Behind each RJ45 port of a network card, a block must hold eight spring contacts in line and close the port off from the magnetics module behind it. It sits in a housing pocket 12.3 mm wide, between a wall at x = 6.1 and the module at x = 8.5 mm, with the pocket's floor at z = 0.45 and a metal roof at z = 11.65 (x from the board's front edge, z from its underside). The contacts pass straight through along x at 1.02 mm pitch, 0.7 mm wide and 0.35 mm thick with their lower faces at z = 1.3, and each is pressed by a plug with about 1 N; two light pipes, 1.6 mm wide, also pass at z = 10.4 and above, 5.1 mm either side of the middle. V-0 plastic is required, and 400,000 blocks a year.

Eight loose contacts would be slow to line up, at 400,000 sets a year. So the block is moulded round them, in glass-filled V-0 PBT, which is stiff and holds its size.

The mould parts at z = 1.3, the contacts' lower faces. There the legs are straight and flat, so the steel can shut on them without flash. From that plane the block tapers half a degree both up and down.

It is 2.4 mm long and fills the space between wall and module, which shut it in without any fastening. Its width of 12.2 mm leaves 0.05 mm a side in the pocket, so the pocket sets the contacts' position. The top stops at z = 11.55, 0.1 mm under the roof. Two notches in the upper corners, open at the top and outward, leave the light pipes 0.2 mm of play on their inner side and below.

The part in FreeCAD (millimetres):

```python
"""Insert."""

import math

import FreeCAD as App
import Part
from FreeCAD import Vector

DRAFT = 0.5
SIDES = (1, -1)
PLAY = 0.2  # round a moulding; half of it where the moulding is located
FACE = -5
JACK_TOP = 11.9
SHIELD_T = 0.25
CATCH_X = FACE + 2.4
WALL_X = CATCH_X + 8.7
POCKET_W = 12.3
POCKET_Z = 0.45
CONTACT_PITCH = 1.02
CONTACT_T = 0.35
CONTACT_Z = 1.3
HAIRPIN_W = 0.7
CONTACTS = [(i - 3.5) * CONTACT_PITCH for i in range(8)]
INSERT_L = 2.4
PIPE_Y = 5.1
PIPE_Z = 10.4
PIPE_W = 1.6


def drafted(direction, height):
    """The insert's body to one side of the parting plane, narrowing away from it."""
    x = INSERT_L / 2
    y = (POCKET_W - PLAY / 2) / 2
    inset = height * math.tan(math.radians(DRAFT))
    # a wedge narrows along its own Y, which is then turned to point up or down
    body = Part.makeWedge(
        -x, 0, -y, -y + inset, -x + inset,
        x, height, y, y - inset, x - inset,
    )
    body.Placement = App.Placement(
        Vector(WALL_X + x, 0, CONTACT_Z),
        App.Rotation(Vector(1, 0, 0), 90 * direction),
    )
    return body


contact_slots = [
    Part.makeBox(INSERT_L, HAIRPIN_W, CONTACT_T, Vector(WALL_X, y - HAIRPIN_W / 2, CONTACT_Z))
    for y in CONTACTS
]
pipe_slot_w = PIPE_W + 2 * PLAY
pipe_slots = [
    Part.makeBox(
        INSERT_L,
        pipe_slot_w,
        JACK_TOP - PIPE_Z + PLAY,
        Vector(WALL_X, s * PIPE_Y - pipe_slot_w / 2, PIPE_Z - PLAY),
    )
    for s in SIDES
]

result = (
    drafted(1, JACK_TOP - SHIELD_T - PLAY / 2 - CONTACT_Z)
    .fuse(drafted(-1, CONTACT_Z - POCKET_Z))
    .cut(contact_slots + pipe_slots)
)
Part.show(result)
```
